A rubber flap, 8 mm thick, keeps stones off a drilling boom's wrist cylinders, and its edge has to be clamped to a steel ledge so that falling rock can't tear it off its two screws. The screws are M8 × 22, 340 mm apart and 30 mm in from the flap's edge, and need 10 mm of thread in the ledge; the flap lies flat for 258 mm to each side of its middle before it curves down. The rig needs 120 of these clamping pieces a year.

Screw heads alone would pull through rubber, so a strip spreads their grip along the edge. It is 400 × 40, cut from S235 plate and painted. At 400 long it runs 30 past each screw and ends 58 short of the place where the flap begins to curve, so its ends don't dig in.

The width puts 20 on each side of the screw line, which leaves 10 of rubber showing at the edge. The thickness follows from the screw: 22 less 10 of thread and 8 of rubber leaves 4. Two 9 mm holes clear the M8 screws. The corners are rounded to 8, so they don't cut the rubber when a stone bends it.

The model, in CadQuery:

```python
"""Flap strip."""

import cadquery as cq

CLEARANCE = {3: 3.4, 5: 5.5, 6: 6.6, 8: 9, 10: 11, 12: 13.5, 16: 17.5, 20: 22, 24: 26}
FLAP_PITCH = 340

FLAP_SCREWS = [(0, s * FLAP_PITCH / 2) for s in (1, -1)]


def make_flap_strip():
    return (
        cq.Workplane("XY")
        .box(40, FLAP_PITCH + 60, 4)
        .edges("|Z")
        .fillet(8)
        .faces(">Z")
        .workplane(origin=(0, 0, 0))
        .pushPoints(FLAP_SCREWS)
        .hole(CLEARANCE[8])
    )


result = make_flap_strip()
```
